The right side, as seen from the front, of a wheeled robot's base needs a cover that keeps feet and cables away from the wheels. Take the floor, the robot's middle plane and its drive axle as datums. The front panel reaches 305 mm out, with its back face 438.5 mm ahead of the axle and its lower edge 182 mm up; the rear panel's inner face is 438.5 mm behind. Four pillars with M5 threads carry the cover: 290 mm out, tops 306.5 mm up, at 410 and 165 mm ahead and 140 and 410 mm behind. The drive wheel's outer face is 275 mm out. Castor wheels, 150 mm high, sweep circles of 112 mm radius about points 200 mm out and 325 mm ahead, and 185 mm out and 315 mm behind. Ramps of 1:12 occur. Expect kicks and knocks; 50 a year.

Sheet steel suits a large, plain cover that gets kicked: DC01, 3 mm, laser cut with one bend, and coated once it is welded to the front panel. Its outer face lies 305 mm out, flush with the front panel's edge, and its front edge butts on that panel so that the corner can be welded.

A 25 mm flange along the top lies on the pillars and takes their four screws through 5.5 mm holes. It also stiffens the long upper edge.

At 200 mm out, the front castor sweeps to 200 + 112 = 312 mm, past the sheet, and a skirt cut away to clear it would leave it open at the side. So the chassis's designer is asked to move the front castors in to 185 mm; until then the skirt doesn't fit. Front and rear castor then both reach 297 mm, 5 mm inside the sheet, and the skirt runs down to 62 mm above the floor beside all the wheels. The rear lower corner is swept up in large radii.

A shoe fits under a 62 mm edge, with the drive wheel only 30 mm further in. So a lip of firm rubber, 10 mm thick and 70 mm high, is glued to the coated outer face, from 430 mm ahead of the axle to 400 mm behind it. It reaches down to 25 mm above the floor; the crest of a 1:12 ramp takes about 15 mm of that. Against a shoe 100 mm wide, its free 37 mm have a stiffness of 3 × 6 N/mm² × 8333 mm⁴ / (37 mm)³ = 3 N/mm. It takes about 80 N to bend its edge in by 26 mm, to the nearest wheel at that height.

The thickness is for kicks. The sheet hangs free for 246 mm below the flange, and at 1.5 mm about 40 N at the lower edge would bend it in by 6.5 mm, onto a castor. At 3 mm it is eight times as stiff, and takes about 250 N to close the 5 mm that are then left. The flange's top stays 308 mm up, so the pillars' designer is asked to make them 1.5 mm shorter, with their tops at 305 mm, and the panels' designer to round the upper outer corners to 6 mm, like the bend.

A hard kick can bring 1000 N, so the lower edge must also be backed beside the castors. The chassis's designer is asked for steel lugs 8 mm thick and 25 mm deep, with their outer edges 300 mm out, 2 mm inside the sheet. They are welded under the chassis, 425 and 240 mm ahead of the axle and 230 and 395 mm behind it, clear of the castors' circles, and reach down to the sheet's lower edge. With at most 185 mm between two lugs, it takes about 1300 N to press the sheet onto a castor.

CAD program (FreeCAD, mm):

```python
"""Right skirt, as seen from the robot's front: x runs outward from the middle plane, y to the rear from the drive axle, z up from the floor."""

import math

import FreeCAD as App
import Part
from FreeCAD import Vector

BASE_X, BASE_Y, BASE_TOP, SKIRT_LOW, SHEET, SHELL_FLANGE, TOP_THICK = 305, 440, 310, 62, 1.5, 25, 2
SKIRT_SHEET = 3  # against kicks; SHEET is that of the front and rear panels
SHELL_TOP = BASE_TOP - TOP_THICK
PILLARS = [(x, y) for x in (-290, 290) for y in (-410, -165, 140, 410)]
CLEAR = {2: 2.4, 2.5: 2.9, 3: 3.4, 4: 4.5, 5: 5.5, 6: 6.6, 8: 9, 10: 11}
XZ = App.Rotation(Vector(1, 0, 0), 90)  # u along x, v along z, extruded towards -y
YZ = App.Rotation(Vector(1, 1, 1), 120)  # u along y, v along z, extruded towards +x


def outline(points, z):
    """A face through corners (u, v), or (u, v, radius) where a corner is round."""
    corners = [Vector(p[0], p[1], z) for p in points]
    arcs, ends = [], []
    for k, corner in enumerate(corners):
        if len(points[k]) == 2:
            arcs.append(None)
            ends.append((corner, corner))
            continue
        radius = points[k][2]
        a = (corners[k - 1] - corner).normalize()
        b = (corners[(k + 1) % len(corners)] - corner).normalize()
        half = a.getAngle(b) / 2
        first = corner + a * (radius / math.tan(half))
        last = corner + b * (radius / math.tan(half))
        middle = corner + (a + b).normalize() * (radius / math.sin(half) - radius)
        arcs.append(Part.Arc(first, middle, last).toShape())
        ends.append((first, last))
    edges = []
    for k, arc in enumerate(arcs):
        edges.append(Part.LineSegment(ends[k - 1][1], ends[k][0]).toShape())
        if arc:
            edges.append(arc)
    return Part.Face(Part.Wire(edges))


def prism(points, start, end, turn):
    solid = outline(points, start).extrude(Vector(0, 0, end - start))
    solid.Placement = App.Placement(Vector(0, 0, 0), turn)
    return solid


y = BASE_Y - SHEET

# Sheet bent at an inner radius of one thickness
skirt = prism(
    [
        (BASE_X, SKIRT_LOW),
        (BASE_X, SHELL_TOP, 2 * SKIRT_SHEET),
        (BASE_X - SHELL_FLANGE, SHELL_TOP),
        (BASE_X - SHELL_FLANGE, SHELL_TOP - SKIRT_SHEET),
        (BASE_X - SKIRT_SHEET, SHELL_TOP - SKIRT_SHEET, SKIRT_SHEET),
        (BASE_X - SKIRT_SHEET, SKIRT_LOW),
    ],
    -y, y, XZ,
)
skirt = skirt.common(prism(
    [(-y, BASE_TOP), (-y, SKIRT_LOW, 20), (y - 25, SKIRT_LOW, 50), (y, 150, 100), (y, BASE_TOP)],
    0, BASE_X + 1, YZ,
))
skirt = skirt.cut([
    Part.makeCylinder(CLEAR[5] / 2, 5, Vector(px, py, SHELL_TOP - 4)) for px, py in PILLARS
])

result = skirt.removeSplitter()
Part.show(result)
```
